- A clear lens that wraps each front corner of a mobile robot, over a lamp window. It also bridges the upright seam between side panel and front cover.
- Datum: the point where the planes of side and front would meet, at the window's mid-height.
- Body: the corner is rounded on 40 mm outside. The seam is on the side, 40 mm back from the datum.
- Window: in the front and the rounding, 15 to 77 mm from the side's plane, 19 high.
- Fixings: an M3 thread in the side panel, 63 mm back from the datum; a 2.9 mm tapping screw in the front, 90 mm from the side's plane. Both at mid-height.
- Indoors; brushed by passing trolleys.
- 80 a year, left and right.

The lens is a strip bent once, so it needs no mould. I laser cut it from 2 mm acrylic, which leaves clear edges, and bend it hot over a form with the body's own 40 mm radius. It then lies flat on the body and stands only 2 mm proud for a trolley to catch.

It is 27 high, which laps the 19 mm window by 4 above and below. The side leg runs 70 mm back from the datum, past the seam and 7 mm beyond its screw. The front leg is 98 long and ends 8 mm beyond the other screw.

Both holes are 3.4 mm, so neither thread bites into the brittle sheet and there is a little play for the bend. They lie at mid-height, which makes the lens alike above and below: turned over, it fits the other corner.

The model, in CadQuery:

```python
"""Lamp lens, drawn for the left corner. X points to the robot's front, Y to its left, Z up; the brief's datum lies at (FRONT, HALF, 0)."""

import cadquery as cq

FRONT = 570
HALF = 315
CORNER_R = 40
LENS_H = 27
LENS_T = 2
LENS_X = 500
LENS_Y = 217
LENS_SCREW_X = 507
LENS_SCREW_Y = 225
PASS = {3: 3.4, 4: 4.5, 5: 5.5, 6: 6.6, 8: 9}

part = (
    cq.Workplane("XY")
    .moveTo(LENS_X, HALF)
    .lineTo(FRONT - CORNER_R, HALF)
    .tangentArcPoint((FRONT, HALF - CORNER_R), relative=False)
    .lineTo(FRONT, LENS_Y)
    .lineTo(FRONT + LENS_T, LENS_Y)
    .lineTo(FRONT + LENS_T, HALF - CORNER_R)
    .tangentArcPoint((FRONT - CORNER_R, HALF + LENS_T), relative=False)
    .lineTo(LENS_X, HALF + LENS_T)
    .close()
    .extrude(LENS_H / 2, both=True)
)

side_hole = cq.Workplane("XZ", origin=(LENS_SCREW_X, HALF, 0)).circle(PASS[3] / 2).extrude(-LENS_T)
front_hole = cq.Workplane("YZ", origin=(FRONT, LENS_SCREW_Y, 0)).circle(PASS[3] / 2).extrude(LENS_T)

result = part.cut(side_hole).cut(front_hole)
```
